Design the link between a bevel gear and the reducer that bends a robot's wrist. Both lie on one axis; the zero point is the gear's cone apex.
- The bevel gear has a 35 mm bore with a 6 mm keyway. Its back is at 75 mm and needs support; its hub runs in a ball bearing. The shaft may start at 45 mm.
- The reducer's input hub runs from 101 to 146 mm, with a 17 mm bore, a 5 mm keyway and 40 mm outside. It has its own bearings.
- The reducer must slide on and off along the axis without a puller.
- Torque: 15.8 Nm rated, 38 Nm peak, reversing; up to 1,800 rpm, in oil.
- Yearly need: 450.

The two bores differ by a factor of two, so this is a stepped shaft, turned from quenched and tempered 42CrMo4 bar.

The gear end is 35.03 mm, a light press fit, with a 6 mm key; the gear stops against a 42 mm collar at 75 mm. The collar runs to 96 mm and then steps down to 30 mm, which meets the reducer's 40 mm hub at 101.

The reducer end is 16.98 mm, 0.02 under the bore, so the reducer slides on by hand and only its key carries torque. It ends at 135 mm, inside the hub, which is long enough for an 18 mm key.

That end is the weakest section: 38 Nm on 17 mm makes 39 MPa of shear, and the key's flank bears about 170 MPa at peak. Both seats are ground so that gear and hub run on one axis.

CAD program (CadQuery, mm):

```python
"""Bend input shaft."""

import cadquery as cq

TIGHT = 0.03
SLIDE = 0.02
KEY = {5: (18, 3), 6: (18, 3.5)}  # DIN 6885 by width: length, depth in the shaft
# diameter, z
BEND_STUB = [(0, 45), (33 + TIGHT, 45), (35 + TIGHT, 46), (35 + TIGHT, 75), (41, 75), (42, 75.5), (42, 95), (40, 96),
             (30, 96), (30, 100.5), (29, 101), (17 - SLIDE, 101), (17 - SLIDE, 134), (15 - SLIDE, 135), (0, 135)]
BEND_STUB_KEYS = [(6, 35, 62), (5, 17, 120)]  # width, shaft diameter, z

result = (
    cq.Workplane("XZ")
    .polyline([(d / 2, z) for d, z in BEND_STUB])
    .close()
    .revolve(360, (0, 0, 0), (0, 1, 0))
)

for width, d, z in BEND_STUB_KEYS:
    length, depth = KEY[width]
    key = (
        cq.Workplane("YZ", origin=(d / 2 - depth, 0, z))
        .slot2D(length, width, 90)
        .extrude(width)
    )
    result = result.cut(key)
```
